An output shaft of 20 mm stands in two 6204 ball bearings (20 × 47 × 14 mm), side by side in one 47 mm bore of a gearbox. To steady the shaft, the bearings' centres must lie 34 mm apart, which leaves 20 mm between their facing sides. The outer bearing rests against the end of the bore. Design what keeps the inner one at its distance.

It may press only on the outer rings; shaft, inner rings and balls turn freely inside it. When a clutch on the shaft lets go under load, up to 300 N acts along the shaft. Gear oil reaches the place. It goes in by hand after the outer bearing. Each machine has two such shafts, so 600 a year.

A plain ring between the outer rings does this, and its length is the one size that matters: 20 mm, turned in S235. Oil protects it, so it stays bare.

The outside is 46.8 mm, 0.2 mm under the bore. It slides in by hand and leaves the centring to the bearings.

The inside is 40 mm. That leaves a wall of 3.4 mm bearing on the outer rings, well outside the inner rings and 10 mm clear of the shaft all round.

Strength doesn't decide anything here: 300 N on 464 mm² of ring is under 1 MPa. Both ends carry a 0.5 mm chamfer, which helps the ring into the bore.

The part in OpenSCAD (millimetres):

```openscad
// Bearing spacer.

$fn = 96;

SLIP = 0.2;
STACK = 58;
AXLE_BEARING_Y = 93;

// 6204 bearing
d = 47;
width = 14;

bore = 40;
edge = 0.5;

outer = d - SLIP;
length = AXLE_BEARING_Y - STACK - 1 - width;

// Half of a section through the z axis, with both ends chamfered.
rotate_extrude()
    polygon([
        [bore / 2, 0],
        [outer / 2 - edge, 0],
        [outer / 2, edge],
        [outer / 2, length - edge],
        [outer / 2 - edge, length],
        [bore / 2, length]
    ]);
```
